In the left crawler of a slope carrier, two upright plates stand on either side of the rollers. We need the piece that ties them together above the road rollers. 60 a year.

Datum: u outward from the track's middle, y rearward from the machine's middle, z up from the ground. The inner plate's face is at u = -76.2. The outer plate comes off for service; its face is at u = 76.2, and it has 11 mm holes at z = 215, at y = -756, -609, -462, -315, 177, 324, 471 and 618. A valve with two M6 screws sits on top at u = 22, y = 90 and 180. Beside it, at u = 0, y = 290, a hose passes down with its end fitted, 19 mm across flats.

Road rollers reach up to z = 195. The sprocket's teeth sweep a radius of 136 mm about y = -892, z = 161. In reverse the track pulls the sprocket rearward with up to 20 kN at u = 0, and this piece must keep the inner plate from twisting. A level rib on that plate, 7.94 mm thick with its top at z = 258, brings the twist back from the motor. It ends at y = -778, where it reaches from u = -76 to 0, and is to be welded to this piece. So is the anchor of the track's tensioner, an upright plate that spans the frame below, with its rear face at y = 430, z = 219. The tensioner pushes it forward with up to 31 kN at u = 0. Mud and stones everywhere.

The twist is 20 kN × 76 mm = 1.5 kNm. A level plate resists it edge-on: 152 mm wide and 4.76 mm thick, it sees about 85 MPa. The tensioner's push makes 31 kN × 76 mm = 2.4 kNm, and about 130 MPa. S355 takes either easily. I laser-cut it and bend one lip.

The deck's top is at z = 258 and it runs from y = -778 to 648. Its front edge stays about 10 mm from the sprocket's teeth. The inner edge is welded to the inner plate, and the front edge to the motor's rib. The outer edge turns down in a 60 mm lip, which ends at z = 198, above the rollers. The tensioner's anchor is welded to the inside of the lip. The lip has eight 11 mm holes to match the outer plate, with M10 weld nuts behind, so that plate comes off with a spanner from outside.

On top, two 8.7 mm holes take self-clinching M6 nuts for the valve. A 26 mm hole lets the hose through with its end fitted, and leaves room for a split grommet.

CAD program (build123d, mm):

```python
"""Left deck."""

import math
from functools import cache
from build123d import *

X = Vector(1, 0, 0)
Z = Vector(0, 0, 1)
GAUGE_18, GAUGE_14, GAUGE_11 = 1.21, 1.9, 3.04
PLATE_5 = 4.76
PLATE_6 = 6.35
PLATE_8 = 7.94
PLATE_10 = 9.53
PLATE_13 = 12.7
BEND_R = {GAUGE_18: 2, GAUGE_14: 3, GAUGE_11: 6, PLATE_5: 9, PLATE_6: 15, PLATE_8: 18, PLATE_10: 19, PLATE_13: 25}
CLEAR = {3: 3.4, 4: 4.5, 5: 5.5, 6: 6.6, 8: 9, 10: 11, 12: 13.5, 14: 15.5, 16: 17.5}
RIVET_HOLE = 4.2
HOSE_HOLE = 26  # passes a made-up hose end of 19 across flats; a split grommet closes it
CLINCH = {4: (5.4, 7.9, 2), 5: (6.4, 8.7, 2), 6: (8.7, 11, 4)}  # self-clinching nuts: hole, body, height
VENT_PITCH = 15
FRAME_U = 76.2  # inside of both plates
DECK_Z, DECK_Y, DECK_LIP_Z = 258, (-778, 648), 198
SIDE_BOLTS = [(start + 147 * k, 215) for start in (-756, 177) for k in range(4)]
TENSION_VALVE_AT, DECK_PORT_Y = (22, 135), 290  # u, y


def ring(points):
    return list(zip(points, points[1:] + points[:1]))


def polar(radius, count, start=0):
    return [(radius * math.cos(a), radius * math.sin(a)) for a in (math.radians(start + 360 * k / count) for k in range(count))]


def outline(corners, r=0):
    """A face through the corners (x, y), rounded by r; a corner (x, y, radius) has its own rounding."""
    points, edges, turns = [Vector(*c[:2]) for c in corners], [], []
    for k, p in enumerate(points):
        radius = corners[k][2] if len(corners[k]) > 2 else r
        a, b = (points[k - 1] - p).normalized(), (points[(k + 1) % len(points)] - p).normalized()
        half = math.radians(a.get_angle(b)) / 2
        back = radius / math.tan(half) if radius and half < 1.57 else 0
        turns.append((p + a * back, p + b * back, p + (a + b).normalized() * (radius / math.sin(half) - radius) if back else None))
    for (start, end, crown), following in ring(turns):
        if crown is not None:
            edges.append(Edge.make_three_point_arc(start, crown, end))
        if (following[0] - end).length > 1e-6:
            edges.append(Edge.make_line(end, following[0]))
    face = Face(Wire(edges))
    return face if face.normal_at().Z > 0 else -face


def rod(d, start, way, length):
    return Solid.make_cylinder(d / 2, length, Plane(origin=start, z_dir=way))


def cut(*tools):
    add(list(tools), mode=Mode.SUBTRACT)


def pierce(d, points, way, reach=8):
    """Holes through the sheet that lies at each point."""
    cut(*[rod(d, Vector(p) - way * reach, way, 2 * reach) for p in points])


def folded(facets, t, side, corner=0, fields=(), rivets=(), vent=0):
    """Bent sheet. The facets are the flats of one of its faces, drawn on to sharp edges; each shares an edge with an
    earlier one, which becomes a bend. The metal lies toward side of the first. A fourth number rounds a free corner.
    fields and rivets: for each facet of a screen, its perforated areas and the places of its rivet holes; vent: the size of the perforation."""
    r = BEND_R[t]
    radii = {tuple(p)[:3]: tuple(p)[3] for f in facets for p in f if len(tuple(p)) > 3}
    facets = [[Vector(*tuple(p)[:3]) for p in f] for f in facets]
    normal = lambda f: sum((p.cross(q) for p, q in ring(f)), Vector()).normalized()
    if normal(facets[0]).dot(Vector(side)) < 0:
        facets[0].reverse()
    setback, bends = [{} for _ in facets], []
    for j, flange in enumerate(facets[1:], 1):
        i, k, a, b = next((i, k, a, b) for i in range(j) for k, (a, b) in enumerate(ring(facets[i])) if a in flange and b in flange)
        if (a, b) in ring(flange):
            flange.reverse()
        n, m = normal(facets[i]), normal(flange)
        inward, angle = n.cross((b - a).normalized()), n.get_angle(m)
        rise = r + t if m.dot(inward) > 0 else -r
        setback[i][k] = setback[j][flange.index(b)] = abs(rise) * math.tan(math.radians(angle) / 2)
        bends.append((i, k, j, flange.index(b), n, n.cross(m), rise, angle))
    solids, trimmed = [], []
    for i, (f, back) in enumerate(zip(facets, setback)):
        n, points, rounding = normal(f), [], []
        for k, p in enumerate(f):
            before, after = (p - f[k - 1]).normalized(), (f[(k + 1) % len(f)] - p).normalized()
            s, u = back.get((k - 1) % len(f), 0), back.get(k, 0)
            points.append(p + (after * s - before * u) / n.dot(before.cross(after)) if s or u else p)
            rounding.append(0 if s or u else radii.get(tuple(p), corner))
        plane = Plane(origin=f[0], x_dir=bends[0][5] if bends else None, z_dir=n) if fields else Plane(origin=f[0], z_dir=n)
        face = outline([(*tuple(plane.to_local_coords(p))[:2], q) for p, q in zip(points, rounding)])
        if fields:
            punched = [hole for field in fields[i] for hole in vents([plane.to_local_coords(p) for p in field], vent)]
            punched += [Wire.make_circle(RIVET_HOLE / 2, Plane(origin=tuple(plane.to_local_coords(p))[:2])) for p in rivets[i]]
            face = Face(face.outer_wire(), punched)
        solids.append(Solid.extrude(plane * face, n * t))
        trimmed.append(ring(points))
    for i, k, j, l, n, axis, rise, angle in bends:
        (a, b), (c, d) = trimmed[i][k], trimmed[j][l]
        way = (b - a).normalized()
        a, b = a + way * max(0, (d - a).dot(way)), b + way * min(0, (c - b).dot(way))
        solids.append(Solid.revolve(Face(Wire.make_polygon([a, b, b + n * t, a + n * t])), angle, Axis(a + n * rise, axis)))
    return solids[0].fuse(*solids[1:], tol=1e-4)


def bent(line, ys, t, side, corner=4):
    """A strip between two values of y, bent along the line (x, z)."""
    return folded([[(p[0], ys[0], p[1]), (p[0], ys[1], p[1]), (q[0], ys[1], q[1]), (q[0], ys[0], q[1])] for p, q in zip(line, line[1:])], t, side, corner)


def vents(corners, af):
    """Staggered hexagon holes all over the flat field with these corners."""
    xs, ys, step = [p.X for p in corners], [p.Y for p in corners], round(VENT_PITCH * math.sqrt(3) / 2)
    field, margin = ring([complex(x, y) for x, y in zip(xs, ys)]), af / 2 + 3

    def within(p):
        winding = sum(math.atan2(((b - p) / (a - p)).imag, ((b - p) / (a - p)).real) for a, b in field if p != a)
        return abs(winding) > math.pi and all(abs(a + (b - a) * min(1, max(0, ((p - a) / (b - a)).real)) - p) > margin for a, b in field)

    rows, columns = (range(int(min(v) / pitch) - 1, int(max(v) / pitch) + 1) for v, pitch in ((ys, step), (xs, VENT_PITCH)))
    grid = [complex(VENT_PITCH * (i + j % 2 / 2), step * j) for j in rows for i in columns]
    return [Wire.make_polygon([(p.real + x, p.imag + y) for x, y in polar(af / math.sqrt(3), 6, 30)]) for p in grid if within(p)]


@cache
def make_deck(side=1):
    with BuildPart() as deck:
        add(bent([(-FRAME_U, DECK_Z), (FRAME_U, DECK_Z), (FRAME_U, DECK_LIP_Z)], DECK_Y, PLATE_5, -Z))
        pierce(CLEAR[10], [(FRAME_U, *p) for p in SIDE_BOLTS], X)
        pierce(CLINCH[6][0], [(TENSION_VALVE_AT[0], TENSION_VALVE_AT[1] + dy, DECK_Z) for dy in (-45, 45)], Z)
        pierce(HOSE_HOLE, [(0, DECK_PORT_Y, DECK_Z)], Z)  # for the tension hose
        if side < 0:
            mirror(about=Plane.YZ, mode=Mode.REPLACE)
    return deck.part


result = make_deck()
```
